This sleeve turns a nozzle spindle at 600 rpm with 0.1 N m, and is the cylinder for its piston: 17.5 mm seal, 10 mm stroke, 4 bar in test. From the motor's face, an acetal ring 16.4 across lies at 2.8 to 5.8, floats 0.2 mm, and drives through two notches 2.96 wide that end 5.35 from the axis. Fixed seals of 19, 20 and 21 bore sit at 5.1, 8.8 and 12.3; the sleeve enters smallest seal last. Vacuum arrives at 7.1, air at 10.5. Bearings of 20 bore fill 14 to 28.5, then comes a lock nut to 31.2, M20 x 0.5. The piston rests at 10.8, on a rubber bumper 16 x 0.5, round a vacuum tube with a 4.02 x 2 foot and 5.8 x 0.5 flange. A carrier of 17.79 seats from 32 to a flange at 44, keyed by a 2.5 pin at 39 and clamped by an M20 x 0.5 ring, whose mouth is 23.2 wide from 31 to 32 and open to the air. The carrier shuts in a return spring. Yearly need: 300.

Everything here must run about one axis, so nose, bearing seat and cylinder are turned in one chucking of 303 stainless. The lands step from 19 to 20 to 21 and each touches only its own seal. The cross holes lie in the 18 degree ramps between them, where no seal crosses an edge. The lands are ground; their wear, in bare 303, is to be tested.

A 4.3 mm floor parts the coupling's pocket from the cylinder and holds the vacuum tube. The dogs are 3 mm wide, 0.04 tight in the ring. The bearing seat is 19.99, so the rings slide on and clamping alone sets their preload.

As far as the piston's seal travels, the wall is at least 1.24 mm; 4 bar gives 0.4 × 8.75 / 1.24 = 3 MPa. The key's slot is 3 long for a 2.5 pin, so the carrier seats on its flange and not on the pin. Two 1.5 mm vents let the spring's room breathe.

CAD program (build123d, mm):

```python
"""Drive sleeve. Each land is larger than the one behind it, so that it touches no seal but its own."""

from math import cos, radians, sin, tan
from build123d import *

STROKE = 10
BREAK = 0.3  # edge break and least lead-in
SHAFT_L = 5.8
SLIDER_D = 16.4
COUPLING_D, COUPLING_FLOOR, DOG_W, DOG_TIP = SLIDER_D + 0.4, SHAFT_L + 0.2, 3, 5.9
ROOT_R = 0.8
BEARING_BORE = 20
BEARING_W = 4
BEARINGS_AT = (14, 24.5)
BEARING_SEAT_D = BEARING_BORE - 0.01
NOSE_THREAD = 20
LOCK_AT = BEARINGS_AT[1] + BEARING_W
SLEEVE_AT = 3
NOSE_AT = 44
LANDS = (19, 20, 21)
VACUUM_AT, VACUUM_HOLE_D, AIR_AT, AIR_HOLE_D, RAMP = 7.1, 1.2, 10.5, 1, 1.5  # each cross hole lies in the 18 degree ramp up to a land
FLOOR_AT, CYLINDER_D, CYLINDER_END, NOSE_BORE = 10.3, 17.5, 29.5, 17.8
THREAD_RELIEF_D, THREAD_RELIEF = NOSE_THREAD - 0.7, (LOCK_AT - 0.7, LOCK_AT + 0.2)
VENT_AT, VENT_D, VENT_TURNS = 31.7, 1.5, (90, 270)  # the spring's room breathes into the mouth of the ring that clamps the carrier
SLEEVE_OUT = [(LANDS[0] - 0.8, SLEEVE_AT), (LANDS[0], SLEEVE_AT + 1.2), (LANDS[0], VACUUM_AT - RAMP / 2), (LANDS[1], VACUUM_AT + RAMP / 2), (LANDS[1], AIR_AT - RAMP / 2),
              (LANDS[2], AIR_AT + RAMP / 2), (LANDS[2], BEARINGS_AT[0]), (BEARING_SEAT_D, BEARINGS_AT[0]), (BEARING_SEAT_D, THREAD_RELIEF[0]),
              *[(THREAD_RELIEF_D, at) for at in THREAD_RELIEF], (NOSE_THREAD, THREAD_RELIEF[1]), (NOSE_THREAD, NOSE_AT - BREAK), (NOSE_THREAD - 2 * BREAK, NOSE_AT)]
CYLINDER_IN = [(CYLINDER_D, FLOOR_AT), (CYLINDER_D, CYLINDER_END), (NOSE_BORE, CYLINDER_END + 0.6), (NOSE_BORE, NOSE_AT - BREAK), (NOSE_BORE + BREAK, NOSE_AT)]
TUBE_D = 2.5
TUBE_SEAT_D = 4
TUBE_SEAT_AT = 6.9
TUBE_FLANGE_D = 5.8
TUBE_FLANGE_T = 0.5
TUBE_RECESS_D = TUBE_FLANGE_D + 0.2
BUMPER_T = 0.5
PISTON_AT = FLOOR_AT + BUMPER_T
HEAD_L = 2.2
REAR_BUMPER = (16, TUBE_D - 0.2)
NUT_AT = PISTON_AT + HEAD_L + BUMPER_T + STROKE
NUT_L = 25
KEYWAY = (8.5, 2.5, 1.5)
KEY_D = KEYWAY[1]
KEY_SLOT = (3, 2.55)
KEY_TURN = 180
KEY_AT = NUT_AT + (NUT_L + KEYWAY[0] - KEY_D) / 2


def half_section(outside, inside):
    """Half of a round piece's section, on the XZ plane."""
    with BuildSketch(Plane.XZ) as sketch:
        with BuildLine():
            points = [*outside, *reversed(inside)]
            for (d0, z0, *_), (d1, z1, *radius) in zip(points, [*points[1:], points[0]]):
                if radius:
                    RadiusArc((d0 / 2, z0), (d1 / 2, z1), -radius[0])
                else:
                    Line((d0 / 2, z0), (d1 / 2, z1))
        make_face()
    return sketch.sketch


def band(d, z0, z1):
    return [(d, z0), (d, z1)]


def drilling(d, depth, point=140):
    """The room that a drill leaves below z = 0."""
    tip = depth + d / 2 / tan(radians(point / 2))
    return Solid.revolve(Face(Wire.make_polygon([(0, 0, 0), (d / 2, 0, 0), (d / 2, 0, -depth), (0, 0, -tip)])), 360, Axis.Z)


def radial(z, turn, r):
    """A plane that faces outward from a round piece's axis."""
    way = Vector(cos(radians(turn)), sin(radians(turn)), 0)
    return Plane(way * r + (0, 0, z), x_dir=(0, 0, 1), z_dir=way)


BOTTOM = (Align.CENTER, Align.CENTER, Align.MIN)
TOP = (Align.CENTER, Align.CENTER, Align.MAX)


def coupling_pocket():
    with BuildSketch() as sketch:
        Circle(COUPLING_D / 2)
        with PolarLocations(DOG_TIP, 2, 90):
            Rectangle(COUPLING_D / 2, DOG_W, align=(Align.MIN, Align.CENTER), mode=Mode.SUBTRACT)
        fillet([v for v in sketch.vertices() if abs(v.Y) > DOG_TIP + 1], ROOT_R)
    return sketch.sketch


with BuildPart() as part:
    revolve(half_section(SLEEVE_OUT, [*band(0, SLEEVE_AT, FLOOR_AT), *CYLINDER_IN]), Axis.Z)
    extrude(coupling_pocket(), COUPLING_FLOOR, mode=Mode.SUBTRACT)
    with Locations((0, 0, FLOOR_AT)):  # seat of the vacuum tube
        Cylinder(TUBE_RECESS_D / 2, TUBE_FLANGE_T, align=TOP, mode=Mode.SUBTRACT)
        Cylinder(TUBE_SEAT_D / 2, FLOOR_AT - TUBE_SEAT_AT, align=TOP, mode=Mode.SUBTRACT)
    with Locations(radial(VACUUM_AT, 0, LANDS[1] / 2)):
        add(drilling(VACUUM_HOLE_D, (LANDS[1] - TUBE_SEAT_D) / 2 + BREAK, 118), mode=Mode.SUBTRACT)
    with Locations(*[radial(AIR_AT, turn, LANDS[2] / 2) for turn in (0, 180)]):
        add(drilling(AIR_HOLE_D, (LANDS[2] - REAR_BUMPER[0]) / 2, 118), mode=Mode.SUBTRACT)
    with Locations(*[radial(VENT_AT, turn, 0) for turn in VENT_TURNS]):
        Cylinder(VENT_D / 2, NOSE_THREAD, align=BOTTOM, mode=Mode.SUBTRACT)
    with BuildSketch(radial(KEY_AT, KEY_TURN, 0)):
        SlotOverall(*KEY_SLOT)
    extrude(amount=NOSE_THREAD, mode=Mode.SUBTRACT)

result = part.part
```
